Levelling rods keep a palletizing robot's gripper horizontal. Each is a steel tube, 34 mm outside with a 3 mm wall, and this part joins a tube's end to a bought rod end. Measured from the centre of the rod end's eye, its M20 x 1.5 male thread runs from 31 to 78 mm, and the tube begins at 65 mm. A lock nut 10 mm thick sits between eye and part, and the fitter needs several millimetres of adjustment either way. The rod is pushed and pulled with up to 3 kN, many times an hour. Three per robot, 300 a year.

The rod end needs a long thread and the tube wall is only 3 mm, so the thread must live in a solid piece that is welded to the tube. I turn it from S355 bar, which welds well to the tube.

A collar of the tube's own 34 mm diameter, 15 mm long, brings the face to 50 mm from the eye. That leaves 19 mm of thread in the open: 10 for the nut and 9 to screw in. At the nominal length 28 mm of thread is engaged, 1.4 diameters, so there is also enough to screw out.

Behind the collar a 27.6 mm spigot, 25 mm long, centres the part in the tube. Its wall over the thread is 3.8 mm, or 284 mm², so 3 kN makes about 11 MPa. The thread goes right through, so the rod end never bottoms. It is tapped after welding, so heat doesn't tighten it.

The model, in CadQuery:

```python
"""Rod plug. Tapped through, M20 x 1.5.

The collar's face lies on z = 0, 50 mm from the centre of the rod end's eye; z runs into the tube.
"""

import cadquery as cq

ROD_D = 34
ROD_WALL = 3
ROD_END_BORE = 20
SHORT_PLUG = 15
PLUG_SPIGOT = 25

spigot = ROD_D - 2 * ROD_WALL - 0.4

plug = (
    cq.Workplane("XY")
    .circle(ROD_D / 2)
    .extrude(SHORT_PLUG)
    .edges("%CIRCLE")
    .chamfer(1)
    .faces(">Z")
    .workplane()
    .circle(spigot / 2)
    .extrude(PLUG_SPIGOT)
    .faces(">Z")
    .edges()
    .chamfer(1)
    .faces(">Z")
    .workplane()
    .hole(ROD_END_BORE)
)

result = plug
```
